- Props up a valve's electric actuator above a hot engine lid, and keeps the lid's heat from its plastic case.
- Datum: the engine's axis for radius r, and the top of a steel support, with its shim, for height.
- Support: 35 mm wide, ends at r = 137, with M5 threads on its middle line at r = 106 and 128.
- The actuator's rim lies 18 mm above the support, from r = 108 to 122, and is 92 mm wide.
- The actuator weighs about 0.6 kg and sees 2 g in a climb.
- Nothing may stand proud of the face that the rim rests on. Two a year.

The load is only some 12 N, so heat decides the material. Phenolic laminate conducts far less than metal and doesn't soften like common plastics.

The pad is a sawn block, 100 x 40 mm and 18 mm high, which fills the gap between support and rim. It runs from r = 60 to 160, so it reaches past the rim on both sides.

Two M5 cap screws hold it down. Their heads sit in 10 mm counterbores, 9 mm deep, and so end 4 mm below the surface; 9 mm of laminate remains under each head. Between the two counterbores a strip 12 mm wide stays whole, and the rim rests mainly there. Sawing and drilling are all that the block needs.

The model, in CadQuery:

```python
"""Rest pad."""

import cadquery as cq

REST_PAD_START, REST_PAD_L, REST_PAD_W, REST_PAD_T, REST_SCREWS = 60, 100, 40, 18, (106, 128)
CLEAR = {3: 3.2, 4: 4.5, 5: 5.5, 6: 6.6, 8: 9}
REST_SINK_D, REST_SINK_L = 10, 9

pad = (
    cq.Workplane("XY")
    .box(REST_PAD_L, REST_PAD_W, REST_PAD_T, centered=(True, True, False))
    .translate((REST_PAD_START + REST_PAD_L / 2, 0, 0))
    .faces(">Z")
    .workplane(origin=(0, 0, REST_PAD_T))
    .pushPoints([(x, 0) for x in REST_SCREWS])
    .cboreHole(CLEAR[5], REST_SINK_D, REST_SINK_L)
)

result = pad
```
